A small waterproof servo needs a lid for its underside, which also carries the circuit board. Take the lid's outer face as height zero and the middle as origin.

The metal case begins at 3.2. It is 20.2 x 40.5 mm outside with 1.8 corners, and has a recess of 18.3 x 38.6 that ends at 6.1. A 0.6 mm O-ring lies in a rebate round the recess, 0.43 deep, and must be squeezed evenly. Pan-head screws, 3.2 mm across the head, come from below: two at x ±8, y -3.1 and four at x ±7.15, y ±17.3. Each pulls with 125 N and brings a 1.3 x 0.4 O-ring.

The board is 17.2 wide and 0.8 thick, with its underside at 4.9. Beside it hangs the motor, 16 across and centred at x 0, y 9.3: its can reaches down to 2.9, its terminals to 1.5 and the wires on them to 1.4. Nothing may stand below zero. Puddles and grit reach the outside. Quantity: 30,000 a year.

The motor's wires leave 1.4 mm for the floor, so it is 1.3 thick and clears them by 0.1, and the terminals by 0.2. Glass-filled nylon keeps such a floor stiff, and a mould parted at the joint gives the whole shape in one shot.

A lip of 18.2 x 38.5 enters the case's recess with 0.05 of play a side. It locates the lid, backs the O-ring and, ending at 4.9, carries the board's edge. Two posts at the side screws support the board as well. Posts in the corners rise to 5.95, and the two at the -y end locate it. All four stop 0.15 short of the recess's floor, so the lid closes on its O-ring and not on them.

As drawn, the lip is too tight round the motor's can. Its walls stand 16.1 apart at the top, and their draft leaves the can 0.03 a side at 2.9. The lid can shift by 0.05, so it may press on the can. TRAY_WALL must go from 1.1 to 0.95: that gives the can 0.18 a side, and leaves a lip 0.9 thick with 0.4 of the board's edge on it.

Every screw head sinks 1.6 deep, under a boss that thickens the floor to 2.8. The hole starts in a conical mouth 2.0 across that wedges the small O-ring against the shank. The head still bears on about 4.9 mm²: 125/4.9 = 26 MPa.

CAD program (build123d, mm):

```python
"""Bottom cover."""

import math
from build123d import *

WIDTH, LENGTH, CORNER_R = 20.2, 40.5, 1.8
CASE_BOTTOM = 3.2
EDGE_R, DRAFT, INNER_DRAFT = 0.5, 1.0, 0.5
SIDE_X = 8.0
SIDE_Y = -3.1
SIDE_RECESS = 3.7
BOTTOM_SEAT = 1.6
SIDE_HOLE = 1.7
LONG_X = 7.15
LONG_Y = 17.3
LONG_HOLE = 1.8
LONG_RECESS = 3.5
POST_R = 1.8
SIDE_SCREWS = [(side * SIDE_X, SIDE_Y) for side in (-1, 1)]
LONG_SCREWS = [(side * LONG_X, end * LONG_Y) for end in (-1, 1) for side in (-1, 1)]
HEAD_GLAND = 0.6
HEAD_GLAND_D = 2.0
NEST_WIDTH, NEST_LENGTH, NEST_R, NEST_DEPTH, NEST_PLAY = 18.3, 38.6, 1.3, 2.9, 0.1
STAND_OFF = 0.15  # the bottom cover's posts end this short, so that it closes on its O-ring
HEAD_BOSS_R = 2.8
FLOOR, HEAD_BOSS_TOP, TRAY_WALL = 1.3, 2.8, 1.1
BOARD_THICK = 0.8
FILM_THICK = 0.2
BOARD_PLAY = 0.2
BOARD_Z = CASE_BOTTOM + NEST_DEPTH - BOARD_PLAY - FILM_THICK - BOARD_THICK
BASE = (Align.CENTER, Align.CENTER, Align.MIN)


def level(z):
    return Plane.XY.offset(z)


def side_slots(width):
    """Round-ended slots from the two side screws out through the side walls."""
    with BuildSketch() as slots:
        with Locations([(x + math.copysign(width, x), y) for x, y in SIDE_SCREWS]):
            SlotCenterToCenter(2 * width, width)
    return slots.sketch


def nest_outline(inset=0.0):
    """The outline of the case's recess, drawn in by the inset."""
    with BuildSketch() as outline:
        RectangleRounded(NEST_WIDTH - 2 * inset, NEST_LENGTH - 2 * inset, max(NEST_R - inset, 0.5))
    return outline.sketch


def corner_posts(radius, reach=2.0):
    """Posts of that radius round the long screws, each drawn out into its corner."""
    with BuildSketch() as posts:
        with GridLocations(2 * LONG_X + reach, 2 * LONG_Y + reach, 2, 2):
            RectangleRounded(2 * radius + reach, 2 * radius + reach, radius)
    return posts.sketch


def screw_gland():
    """The conical mouth of a case screw's hole, from the head's seat (z = 0) up."""
    with BuildPart() as gland:
        Cone(HEAD_GLAND_D / 2, SIDE_HOLE / 2, HEAD_GLAND, align=BASE)
    return gland.part


with BuildPart() as cover:
    with BuildSketch(level(CASE_BOTTOM)):
        RectangleRounded(WIDTH, LENGTH, CORNER_R)
    extrude(amount=-CASE_BOTTOM, taper=DRAFT)
    # Notches for the side screws
    with BuildSketch():
        add(side_slots(SIDE_RECESS))
    extrude(amount=BOTTOM_SEAT, mode=Mode.SUBTRACT)
    fillet(cover.edges().group_by(Axis.Z)[0], EDGE_R)
    # Lip: it locates the cover, backs the O-ring and carries the board
    with BuildSketch(level(CASE_BOTTOM)):
        add(nest_outline(NEST_PLAY / 2))
    extrude(amount=BOARD_Z - CASE_BOTTOM)
    chamfer(cover.edges().group_by(Axis.Z)[-1], 0.2)
    with BuildSketch(level(BOARD_Z)):
        add(nest_outline(TRAY_WALL))
    extrude(amount=FLOOR - BOARD_Z, taper=INNER_DRAFT, mode=Mode.SUBTRACT)
    # Bosses over the screw heads, and posts that carry and locate the board
    for places, radius, top in ((SIDE_SCREWS + LONG_SCREWS, HEAD_BOSS_R, HEAD_BOSS_TOP), (SIDE_SCREWS, POST_R, BOARD_Z)):
        with BuildSketch(level(FLOOR)):
            with Locations(places):
                Circle(radius)
            add(nest_outline(TRAY_WALL / 2), mode=Mode.INTERSECT)
        extrude(amount=top - FLOOR)
    with BuildSketch(level(HEAD_BOSS_TOP)):
        add(corner_posts(POST_R))
        add(nest_outline(NEST_PLAY / 2), mode=Mode.INTERSECT)
    extrude(amount=CASE_BOTTOM + NEST_DEPTH - STAND_OFF - HEAD_BOSS_TOP)
    chamfer(cover.edges().group_by(Axis.Z)[-1], 0.2)
    # Room for the heads, and the screw holes
    with BuildSketch(level(FLOOR)):
        add(side_slots(SIDE_RECESS))
    extrude(amount=BOTTOM_SEAT - FLOOR, mode=Mode.SUBTRACT)
    with Locations(LONG_SCREWS):
        Cylinder(LONG_RECESS / 2, BOTTOM_SEAT, align=BASE, mode=Mode.SUBTRACT)
    for places, hole in ((SIDE_SCREWS, SIDE_HOLE), (LONG_SCREWS, LONG_HOLE)):
        with Locations(level(BOTTOM_SEAT)), Locations(places):
            add(screw_gland(), mode=Mode.SUBTRACT)
            Cylinder(hole / 2, CASE_BOTTOM + NEST_DEPTH, align=BASE, mode=Mode.SUBTRACT)

result = cover.part
```
